- Job: turn a robot's forearm square to its elbow axis, and let three leads of 1.6 mm pass inside.
- Datum: where the elbow axis (z) crosses the forearm axis (x).
- Elbow flange: face at z = 60, 91 mm across, spigot 81.95 mm and 3.5 mm long, notched for a 3 mm key at +x, 39 mm out.
- Forearm tube: face at x = 69, 72 mm across, spigot 62.95 mm and 3.5 mm long, notched for a 3 mm key at -z, 29.5 mm out.
- A V clamp, 12 mm wide, closes over each pair of faces. It needs a matching rim here: 2.8 mm thick at the edge, with a 15° flank 2.5 mm deep.
- Skins beside the clamps: 114 and 92 mm.
- Load: 150 N m about z from the drive, and 362 N m for a moment when the arm is forced back against its brake. Splashes. 4,000 a year.

A hollow that turns through 90° and narrows on the way cannot be drawn from a die in one piece. It is sand cast in A356 round a core. Mouths of 70 and 51 mm carry the core's prints, and later let the leads through.

The skin swings from 114 to 92 mm round a tight inner corner. The wall is 4.5 mm, with 5.5 mm behind each clamp's shoulder.

Both ends are turned, since a cast face would not seat a clamp. The pilot bores are 82 and 63 mm and 3.8 mm deep, so the faces meet before the 3.5 mm spigots touch bottom. A hole in each floor takes a pressed key pin.

The 2 mm neck between pilot and clamp groove at the forearm end is thin. There 362 N m gives 362,000 × 33.5 / 216,000 = 56 MPa.

The weakest section is the 5.5 mm wall behind that neck, which carries the load 8 mm outward to the skin. It takes up to 362,000 / (π × 33.5²) = 103 N per millimetre round the neck. With both its edges held stiffly it bends with 6 × 103 × 8 / 2 / 5.5² = 82 MPa, and with one edge free to turn, at worst, with 163 MPa. As cast, A356 yields at about 83 MPa, so the castings must be heat treated to T6, which yields at 165 MPa.

CAD program (CadQuery, mm):

```python
"""Elbow bend."""

import math
import cadquery as cq


class Clamp:
    """The sizes of a clamp."""

    def __init__(self, skin, flange, pilot, bore):
        self.skin = skin
        self.flange = flange
        self.pilot = pilot
        self.bore = bore


UPPER_OFFSET, LOWER_OFFSET = 138, 7  # beside axis 1
LEAD_IN, EDGE = 0.5, 0.3
CLAMP_WIDTH = 12
VEE_DEPTH, VEE_TIP, VEE_ANGLE = 2.5, 2.8, 15
PILOT_DEPTH = 3.8
KEY_PIN, KEY_PIN_LENGTH, KEY_PIN_PROUD = 3, 6, 2.3
LARGE_CLAMP = Clamp(skin=57, flange=45.5, pilot=41, bore=39)
MEDIUM_CLAMP = Clamp(skin=46, flange=36, pilot=31.5, bore=29.5)
LARGE_OUT = 65


class BEND:
    """The sizes of the bend."""

    rise = UPPER_OFFSET - LOWER_OFFSET - LARGE_OUT - CLAMP_WIDTH
    run = 63
    wall = 4.5
    end_wall = 5.5
    ledge = 4


def sin(angle):
    return math.sin(math.radians(angle))


def cos(angle):
    return math.cos(math.radians(angle))


def tan(angle):
    return math.tan(math.radians(angle))


def turned(sketch):
    """A closed half section, as (radius, height), turned about its local y axis."""
    return sketch.revolve(360, (0, 0, 0), (0, 1, 0))


def vee_socket(c, z):
    """Corners of a clamp flange from its shoulder to its face at z, and on to the floor of its pilot bore."""
    neck = c.flange - VEE_DEPTH
    return [
        (neck, z - CLAMP_WIDTH / 2),
        (neck, z - (VEE_TIP + VEE_DEPTH * tan(VEE_ANGLE))),
        (c.flange, z - VEE_TIP),
        (c.flange, z - EDGE),
        (c.flange - EDGE, z),
        (c.pilot + LEAD_IN, z),
        (c.pilot, z - LEAD_IN),
        (c.pilot, z - PILOT_DEPTH),
    ]


def pin_seat():
    """Half section of the reamed hole that a key pin is pressed into, with its drill point."""
    r, depth = (KEY_PIN - 0.02) / 2, KEY_PIN_LENGTH - KEY_PIN_PROUD
    drill, deep = 2.9, depth + 0.8
    return [(0, 1), (r, 1), (r, -depth), (drill / 2, -depth), (drill / 2, -deep), (0, -deep - 0.3 * drill)]


# clamp, shoulder, plane of the half sections, side of the key pin
BEND_ENDS = [(LARGE_CLAMP, BEND.rise, "XZ", 1), (MEDIUM_CLAMP, BEND.run, "ZX", -1)]


def bend_loft(inset):
    """Circles that swing round the inner corner, from the shoulder at the elbow end to that at the forearm end."""
    wide, narrow, wires = LARGE_CLAMP.skin, MEDIUM_CLAMP.skin, []
    for angle in range(0, 91, 10):
        inner, outer = (
            cq.Vector(
                BEND.run - (BEND.run - s * wide) * cos(angle),
                0,
                BEND.rise - (BEND.rise - s * narrow) * sin(angle),
            )
            for s in (1, -1)
        )
        across = inner - outer
        plane = cq.Plane((inner + outer) * 0.5, across, cq.Vector(across.z, 0, -across.x))
        wires.append(cq.Workplane(plane).circle(across.Length / 2 - inset).val())
    return cq.Workplane(obj=cq.Solid.makeLoft(wires))


def bend_core():
    """The hollow of the bend and its two mouths."""
    size = 200
    inside = cq.Workplane(
        origin=(BEND.run - BEND.end_wall - size / 2, 0, BEND.rise - BEND.end_wall - size / 2)
    ).box(size, size, size)
    core = bend_loft(BEND.wall).intersect(inside)
    for c, shoulder, plane, _ in BEND_ENDS:
        mouth = (
            cq.Workplane(plane)
            .center(0, shoulder - BEND.end_wall - 1)
            .rect(c.bore - BEND.ledge, BEND.end_wall + 1 + 3 * CLAMP_WIDTH, centered=False)
        )
        core = core.union(turned(mouth))
    return core


bend = bend_loft(0)
for c, shoulder, plane, _ in BEND_ENDS:
    socket = vee_socket(c, shoulder + CLAMP_WIDTH / 2)
    corners = [(0, shoulder), *socket, (0, socket[-1][1])]
    bend = bend.union(turned(cq.Workplane(plane).polyline(corners).close()))

bend = bend.cut(bend_core())

for c, shoulder, plane, side in BEND_ENDS:
    floor = shoulder + CLAMP_WIDTH / 2 - PILOT_DEPTH
    bend = bend.cut(turned(cq.Workplane(plane).center(side * c.bore, floor).polyline(pin_seat()).close()))

result = bend
```
